Up to eight 1.5 mm leads run through the middle of a robot joint, past a hollow motor shaft that spins at up to 2,400 rpm. Design the piece that keeps them apart. It turns with the joint's slow output and carries the output encoder's ring at the far end.

Positions along the axis, from the output flange's inner face:

- flange bore Ø17, from −11 to 0
- gear bore Ø29, from 1 to 54.5
- motor shaft bore Ø20, from 54.5 to 111
- ball bearing 17 × 26 × 5, from 113 to 118
- encoder ring, bore Ø17.05, from 118 to 121.5

The ring's 0.3 mm reading gap may vary by 0.1. There is no load beyond bearing drag. Plan for 180 a year.

The wires need a smooth, round way through, and the encoder ring must run true. Drawn 6061 tube of 18 × 1.5 mm gives the 15 mm bore and the outside as bought, so only the ends are turned.

Eight leads side by side take about 13 mm, which the bore passes. Outside, Ø18 leaves 1 mm all round to the spinning shaft.

The front end is turned to 16.95 over 10 mm and bonded in the flange's Ø17 bore. Its shoulder stops on the flange's inner face and so sets the length. The rear end is 17.01, a light press in the bearing, with a shoulder at 113. The encoder ring bonds on the same diameter, beside the bearing that centres it, which keeps the reading gap steady.

The turned ends still have about 1 mm of wall, enough where only drag acts. The tube is 131.5 mm long, and both mouths of the bore are chamfered to spare the insulation.

The part in OpenSCAD (millimetres):

```openscad
// Large cable tube. z runs along the joint's axis toward the encoder ring; the output flange's inner face lies at z = -66.

$fn = 96;

SLIP = 0.05;
TIGHT = 0.01;
RING_T = 3;
BRACKET_T = 6;

out = 66;
socket = 11;
tube_bearing = [17, 26, 5];
tube_bore = 15;
plate_z = 46;

plate_top = plate_z + BRACKET_T;
spigot_z = -out - socket;

d = tube_bearing[0];
seat = plate_top - tube_bearing[2];
end = plate_top + 0.5 + RING_T;
start = spigot_z + 1;
chamfer = 0.3;

module tube() {
    bore_r = tube_bore / 2;
    slip_r = (d - SLIP) / 2;
    body_r = (d + 1) / 2;
    seat_r = (d + TIGHT) / 2;

    rotate_extrude()
        polygon([
            [bore_r, start + chamfer],
            [bore_r + chamfer, start],
            [slip_r - chamfer, start],
            [slip_r, start + chamfer],
            [slip_r, -out],
            [body_r, -out],
            [body_r, seat],
            [seat_r, seat],
            [seat_r, end - chamfer],
            [seat_r - chamfer, end],
            [bore_r + chamfer, end],
            [bore_r, end - chamfer]
        ]);
}

tube();
```
